Beside a floor scrubber's brushes a rubber blade, 357 mm long and 5 thick, keeps the water in; it lies against a 3 mm steel holder, and this part presses it there evenly from the outside. Measured from the blade's front end and its lower lip, blade and holder share 6.6 mm holes at 26.5, 178.5 and 330.5 mm along, 75.5 mm up; the holder's lower edge is 50 mm up, the rubber below it must bend freely, and the rubber's top is at 122 mm. It is always wet with detergent, gets scraped by pallet corners, and is needed 800 times a year, for left and right sides.

Rubber held by three screws alone would bulge between them and leak, so a strip has to run the blade's whole length. It faces outward and gets scraped. Paint would soon be gone, hence bare stainless 304, 2 mm thick.

The strip is 41 mm tall, from 55 to 96 mm above the lip, with the holes in the middle of that height. Its lower edge stays 5 mm above the holder's, so it doesn't hinder the rubber's bend.

Both ends fold back round the blade with about 5 mm of room, and reach past the rubber and the holder. A pallet corner then meets a rounded bend and not a cut edge.

The three holes are drilled to 6 mm, to take press-in M6 studs; the outside stays free of nuts. The studs must be hardened stainless ones made for stainless sheet, since ordinary ones are no harder than the strap and won't bite. In M6 they need sheet of at least 1.6 mm; 1.5 mm would be 0.1 mm too thin, so the strap is of 2 mm sheet. The latch that stands on the holder and bears on the strap's rear end has to clear rubber and strap, 5 + 2 = 7 mm: its designer is asked to raise its foot from 6.5 to 7 mm. Everything is symmetrical about the middle, so one strap serves both sides.

The model, in build123d:

```python
"""Blade strap, as on the left side: x runs back from the blade's front end, y up from its lip, z outward from the rubber's face."""

from math import radians, sin, tan
from build123d import *

ADD = Mode.ADD
CUT = Mode.SUBTRACT
SIDES = (1, -1)
BLADE_LENGTH = 357
BAND_Z = (55, 96)
BAND_T = 2  # the M6 press-in studs need at least 1.6


def polygon(points):
    """A face through (u, v) or (u, v, corner radius)."""
    corners, edges = [], []
    for a, (u, v, *r), b in zip([points[-1], *points], points, [*points[1:], points[0]]):
        p = Vector(u, v)
        back, on = (Vector(*a[:2]) - p).normalized(), (Vector(*b[:2]) - p).normalized()
        half, r = radians(back.get_angle(on)) / 2, r[0] if r else 0
        corners.append([p + back * r / tan(half), p + (back + on).normalized() * r * (1 / sin(half) - 1), p + on * r / tan(half)] if r else [p])
    for corner, following in zip(corners, [*corners[1:], corners[0]]):
        edges += [Edge.make_three_point_arc(*corner)] if len(corner) == 3 else []
        edges += [Edge.make_line(corner[-1], following[0])] if (corner[-1] - following[0]).length > 1e-6 else []
    face = Face(Wire(edges))
    return face if face.normal_at().Z > 0 else -face


def bent(line, t, r):
    """The section of a sheet t thick, bent along a middle line with an inner radius r."""
    points, sides = [Vector(p) for p in line], ([], [])
    for k, p in enumerate(points):
        before, after = ((points[min(i + 1, len(points) - 1)] - points[i]).normalized() for i in (max(k - 1, 0), min(k, len(points) - 2)))
        mitre = Vector(-before.Y - after.Y, before.X + after.X) / (1 + before.dot(after))
        turn = before.cross(after).Z
        for side, s in zip(sides, SIDES):
            side.append((*tuple(p + mitre * s * t / 2)[:2], (r if turn * s > 0 else r + t) if abs(turn) > 1e-9 else 0))
    return polygon([*sides[0], *reversed(sides[1])])


def prism(face, plane, start, end, mode=ADD):
    """Extrudes a face drawn in the plane from one offset to another."""
    add([Solid.extrude(plane.offset(start) * f, plane.z_dir * (end - start)) for f in face.faces()], mode=mode)


def spread(frame, points, z=0):
    return [frame * Pos(u, v, z) for u, v in points]


def bore(d, places, depth, above=0):
    """Holes that go down the -z of each place."""
    add([Solid.make_cylinder(d / 2, depth + above, Plane((0, 0, -depth))).moved(p) for p in places], mode=CUT)


HERE = Location()
STUD_AT = [(BLADE_LENGTH / 2 + u, sum(BAND_Z) / 2) for u in (-152, 0, 152)]

ends = (-6, BLADE_LENGTH + 6)
with BuildPart() as strap:
    prism(bent([(ends[0], -16), (ends[0], BAND_T / 2), (ends[1], BAND_T / 2), (ends[1], -16)], BAND_T, 2), Plane.XZ, -BAND_Z[1], -BAND_Z[0])
    bore(6, spread(HERE, STUD_AT, BAND_T), BAND_T)

result = strap.part
```
